- A truck's control bar is a closed shell of 2 mm sheet, 670 mm long and 194 high. It stands on a rectangular steel tube, and this part lies inside the shell to hold it down.
- Screws: four M6 x 12 from below, through the tube's 3 mm wall and the sheet, in one row 70 and 200 mm either side of the middle.
- Sheet: flat beside the row for only 13 mm on one side, where its bend begins.
- Cable bushes in the same row start 257 mm from the middle.
- Load: somebody pulls at the top of the shell with 400 N, across the row.
- Fitted from the shell's open end; 150 a year.

Four loose nuts inside a closed shell would be out of reach, and the thin sheet would tear round them. One tapped bar solves both. It is sawn from S235 flat bar, which welds well to the sheet.

The pull tips the shell about the edge of the flat: 400 N x 194 mm / 13 mm = 6 kN, or 1.5 kN for each screw. An M6 holds that easily if its thread is deep enough. Of the screw's 12 mm, tube and sheet take 5, so 7 are left, and a bar 8 mm thick gives them full thread without a point sticking out.

The bar is 25 mm wide. Half of that is 12.5, just inside the flat, so it beds on the sheet and not on the bend. Its length of 480 mm reaches 40 past the outer screws, spreads their pull, and stops 17 mm short of the cable bushes.

CAD program (build123d, mm):

```python
"""Nut bar."""

from build123d import *

UP = (0, 0, 1)
BAR_BOLT_YS = (-200, -70, 70, 200)
NUT_BAR = (25, 480, 8)


def at(point, out=UP, x_dir=None):
    """A place whose z axis points along out."""
    return Plane(Vector(*point), z_dir=out, x_dir=x_dir).location


def holes(d, points, out=UP, depth=None):
    """Plain holes in the part being built, from a face that looks along out; right through if no depth is given."""
    with Locations(*[at(p, out) for p in points]):
        if depth is None:
            Hole(d / 2)
        else:
            Cylinder(d / 2, depth, align=(Align.CENTER, Align.CENTER, Align.MAX), mode=Mode.SUBTRACT)


with BuildPart() as bar:
    Box(*NUT_BAR, align=(Align.CENTER, Align.CENTER, Align.MIN))
    holes(6, [(0, y) for y in BAR_BOLT_YS])

result = bar.part
```
